This piece holds the top of a leaning towel rack off the wall. There is one on each side of the rack, so we need 40,000 a year, and a single design for both sides would help the cost.

Take the middle of its front end as datum. That end is glued to the back of a 30 mm wide upright, which leans 3.5° from vertical, its top towards the wall. The upright ends 15 mm above the datum. Two 6 x 40 mm dowels, 6 mm to either side of the datum and square to the upright's back, go 20 mm into each piece.

The piece runs level to a crossbar, 30 mm high and 20 mm thick, whose front face is 74.2 mm behind the datum. A 5 x 50 mm wood screw comes through the bar on the piece's axis and reaches 30.5 mm in.

Loads are 50 N down at the middle of the bar's thickness and 100 N pulling the upright away from the wall. The air is often damp.

Both neighbours are 30 mm across the joint, so a 30 mm square bar of laminated bamboo meets them flush. It is sawn square at the back and at 3.5° in front, bored from both ends in a jig, and varnished except on the glue face. The piece is symmetrical left to right, so it fits either side.

The dowel holes stand square to the mitred face, not to the bar's axis, so the dowels enter the upright straight. They are 21 mm deep, which leaves 1 mm for glue. At the back, a 3.5 mm pilot runs 35 mm in, deeper than the screw reaches. About 18 mm of solid wood remains between the two sets of holes.

The downward load acts 84 mm from the joint: 50 × 84 = 4.2 N·m. The dowels lie 15 mm above the lower edge, on which the joint pivots, so they and the glue share about 280 N.

The model, in OpenSCAD:

```openscad
// Arm. Along y from the middle of its mitred end; the same piece serves both sides.

$fn = 96;

HEIGHT = 1727;
DEPTH = 229; // toe to wall
LEAN = 3.5;
RAIL = 30; // square stock of rails and arms
EDGE_R = 2; // long edges; the sawn ends are eased in sanding and drawn sharp
BAR_THICK = 20; // the crossbar is as high as the arms
PILOT_D = 3.5;
PILOT_DEPTH = 35;
DOWEL_D = 6; // two glued dowels 6 x 40 in each arm joint
DOWEL_LENGTH = 40;
DOWEL_PITCH = 12; // side by side, each in its own fibres and well below the rail's end
DOWEL_DEPTH = DOWEL_LENGTH / 2 + 1;
COS = cos(LEAN);
TAN = tan(LEAN);
ARM_Z = HEIGHT - RAIL / 2;
ARM_Y = RAIL / COS + ARM_Z * TAN;
ARM_LENGTH = DEPTH - BAR_THICK - ARM_Y;
DOWEL_OFFSETS = [-DOWEL_PITCH / 2, DOWEL_PITCH / 2];
EPS = 0.01;

// Puts children on the mitred end, with z pointing into the arm.
module mitre_face() {
    rotate([-90 - LEAN, 0, 0]) children();
}

// Square stock with rounded long edges, overlong at the end to be mitred.
module stock() {
    translate([0, -RAIL / 2, 0])
        rotate([-90, 0, 0])
            linear_extrude(height = ARM_LENGTH + RAIL / 2)
                offset(r = EDGE_R)
                    offset(delta = -EDGE_R)
                        square(RAIL, center = true);
}

module arm() {
    difference() {
        stock();

        mitre_face() {
            // waste beyond the mitre
            translate([-RAIL, -RAIL, -RAIL])
                cube([2 * RAIL, 2 * RAIL, RAIL]);

            for (x = DOWEL_OFFSETS)
                translate([x, 0, -EPS])
                    cylinder(d = DOWEL_D, h = DOWEL_DEPTH + EPS);
        }

        // pilot hole for the crossbar screw
        translate([0, ARM_LENGTH - PILOT_DEPTH, 0])
            rotate([-90, 0, 0])
                cylinder(d = PILOT_D, h = PILOT_DEPTH + EPS);
    }
}

arm();
```
